- One of two side plates that join a pair of small road wheels into a rocking bogie under a tracked robot.
- Number: 800 a year, for front and rear bogies, inboard and outboard.
- Datum: centre of the rocking pivot.
- Pivot: flanged bronze bush, 22 mm outside.
- Wheel axles: ends tapped M8, 50 mm ahead and 50 mm behind, both 8 mm below the pivot.
- Rocking stop: a 6 mm hardened dowel on the carrying lever stands 25 mm to one side and 4 mm below. It must allow about 10 degrees each way.
- Underneath: a plastic belt guide is screwed on from below; its flat seat lies 26 mm under the pivot and is about 32 mm long.
- Room across: 11 mm between axle end and passing belt lugs.
- Load: 1.2 kN per plate, as a shock, in grit and water.

At 800 a year, one symmetrical plate for all positions pays. It is laser-cut from 6.35 mm 6061-T6, and only the bush seat is bored afterwards.

The stop needs no extra part. The dowel stands in a 15 mm hole, 25 mm from the pivot, and its 4.5 mm of room each way gives 10.2 degrees. The hole is repeated on the other side, so the plate fits either way round.

The outline is drawn taut round the pivot, the two axles and a flat belly that seats the belt guide. The guide's M4 thread is tapped into the plate's lower edge.

The weakest section is at the pivot, where the bush leaves 4 mm above and 15 mm below. With 0.6 kN at each axle the moment is 0.6 kN × 50 mm = 30 N m, which makes about 41 MPa there, with the M4 thread taken off the section.

The part in CadQuery (millimetres):

```python
"""Bogie plate."""

import math
import cadquery as cq

PITCH = {3: 0.5, 4: 0.7, 5: 0.8, 6: 1, 8: 1.25, 10: 1.5}  # ISO metric coarse
TAP_DRILL = {3: 2.5, 4: 3.3, 5: 4.2, 6: 5, 8: 6.8, 10: 8.5}
CLEAR = {3: 3.4, 4: 4.5, 5: 5.5, 6: 6.6, 8: 9, 10: 11}
BOGIE_BUSH_OUTSIDE = 22  # sintered bronze, ISO 2795
ROAD_R = 35
PLATE_T = 6.35
BOGIE_SPAN = 100
BOGIE_RISE = 8
BOGIE_R = (15, 13, 6)
BOGIE_STOP = (25, -4)
BOGIE_STOP_D = 15
SHOE = (56, 80, 15)
SHOE_GAP = 2
SHOE_SEAT_L = 32


def sin(degrees):
    return math.sin(math.radians(degrees))


def cos(degrees):
    return math.cos(math.radians(degrees))


def polar(radius, degrees, centre=(0, 0)):
    return centre[0] + radius * cos(degrees), centre[1] + radius * sin(degrees)


def tapped(size, at, depth):
    """A blind tapped hole along +Y, with its drill point."""
    d = TAP_DRILL[size]
    drilled = depth + 3 * PITCH[size]
    return (
        cq.Workplane("XY", origin=at)
        .polyline([(0, 0), (size / 2, 0), (size / 2, depth), (d / 2, depth), (d / 2, drilled), (0, drilled + 0.3 * d)])
        .close()
        .revolve(360, (0, 0, 0), (0, 1, 0))
    )


def linked(*circles):
    """A flat lever: the outline drawn taut round circles (x, y, radius), given anticlockwise."""
    normals = taut(circles)
    x, y, r = circles[-1]
    lever = cq.Workplane("XY").moveTo(*polar(r, normals[-1], (x, y)))
    for k, (x, y, r) in enumerate(circles):
        a, b = normals[k - 1], normals[k]
        middle = a + (b - a) % 360 / 2
        lever = lever.lineTo(*polar(r, a, (x, y))).threePointArc(polar(r, middle, (x, y)), polar(r, b, (x, y)))
    return lever.close()


def taut(circles):
    """The outward direction of the tangent from each circle to the next."""
    pairs = zip(circles, [*circles[1:], circles[0]])
    return [math.degrees(math.atan2(b[1] - a[1], b[0] - a[0]) - math.acos((a[2] - b[2]) / math.dist(a[:2], b[:2]))) for a, b in pairs]


SIDES = (-1, 1)

BOGIE_AXLES, BELLY_Z = [(s * BOGIE_SPAN / 2, -BOGIE_RISE) for s in SIDES], SHOE_GAP + SHOE[2] - ROAD_R - BOGIE_RISE


def bogie_plate():
    """The carrying lever's dowel stands in one of the two 15 mm holes, and ends the rocking."""
    (top, end, belly), (back, front), (x, z) = BOGIE_R, BOGIE_AXLES, BOGIE_STOP
    bellies = [(s * SHOE_SEAT_L / 2, BELLY_Z + belly, belly) for s in SIDES]
    return (
        linked((0, 0, top), (*back, end), *bellies, (*front, end))
        .extrude(PLATE_T)
        .faces(">Z")
        .workplane(origin=(0, 0, 0))
        .hole(BOGIE_BUSH_OUTSIDE)
        .pushPoints(BOGIE_AXLES)
        .hole(CLEAR[8])
        .pushPoints([(s * x, z) for s in SIDES])
        .hole(BOGIE_STOP_D)
        .cut(tapped(4, (0, BELLY_Z, PLATE_T / 2), 7.5))
    )


result = bogie_plate()
```
